A mecanum wheel touches the floor only through its rollers. Design the soft tread of one roller for a light indoor robot car.

- Core: polypropylene, 7.2 mm across, with a flange of 5.1 mm radius at each end. The flanges' inner faces are 32 mm apart; the core's middle is the datum.
- Wheel: nine rollers, 40 degrees apart, must together roll like a plain wheel of 40 mm radius. Each roller's axis passes 32.5 mm from the wheel's axis, at 45 degrees to it.
- Load: 3 N while driving; 28 N now and then, when someone leans on the car.
- It must grip smooth floors, leave no marks, and neither turn nor slide on its core.

72,000 a year.

Smooth rolling decides the shape. In the middle the radius must be 40 − 32.5 = 7.5 mm. Further out the skewed axis moves away from the wheel's, and the radius that still just touches the 40 mm circle falls to 7.06 at 8 mm and 5.73 at 16 mm. One arc from 7.5 to 5.7 follows this within 0.03 mm, so the barrel needs no special curve. The rollers don't quite overlap as the wheel turns, but the dip between them is only about 0.06 mm.

I mould it in TPE straight over the core. A PP-based grade bonds to polypropylene, and the tread fills the whole 32 mm between the flanges, so it can neither turn nor slide. It is 3.9 mm thick in the middle and 2.1 at the ends.

The mould parts round the middle, where the barrel is widest, and opens along the axis. A groove 0.1 mm deep there keeps any flash below the rolling surface.

The part in CadQuery (millimetres):

```python
"""Roller tread. Its crown follows the wheel's circle."""

import cadquery as cq

WHEEL_R = 40
ROLLER_CIRCLE = 32.5
TREAD_HALF, TREAD_END_R = 16, 5.7
CORE_R = 3.6
TREAD_SEAM = (0.3, 0.1)                            # where the tread's mould parts

crown, (width, depth) = WHEEL_R - ROLLER_CIRCLE, TREAD_SEAM

profile = (
    cq.Sketch()
    .arc((TREAD_END_R, -TREAD_HALF), (crown, 0), (TREAD_END_R, TREAD_HALF))
    .segment((TREAD_END_R, TREAD_HALF), (CORE_R, TREAD_HALF))
    .segment((CORE_R, TREAD_HALF), (CORE_R, -TREAD_HALF))
    .segment((CORE_R, -TREAD_HALF), (TREAD_END_R, -TREAD_HALF))
    .assemble()
    .polygon(
        [
            (crown - depth, 0),
            (crown + depth, -width),
            (crown + depth, width),
            (crown - depth, 0),
        ],
        mode="s",
    )
)

result = cq.Workplane("XZ").placeSketch(profile).revolve(360, (0, 0, 0), (0, 1, 0))
```
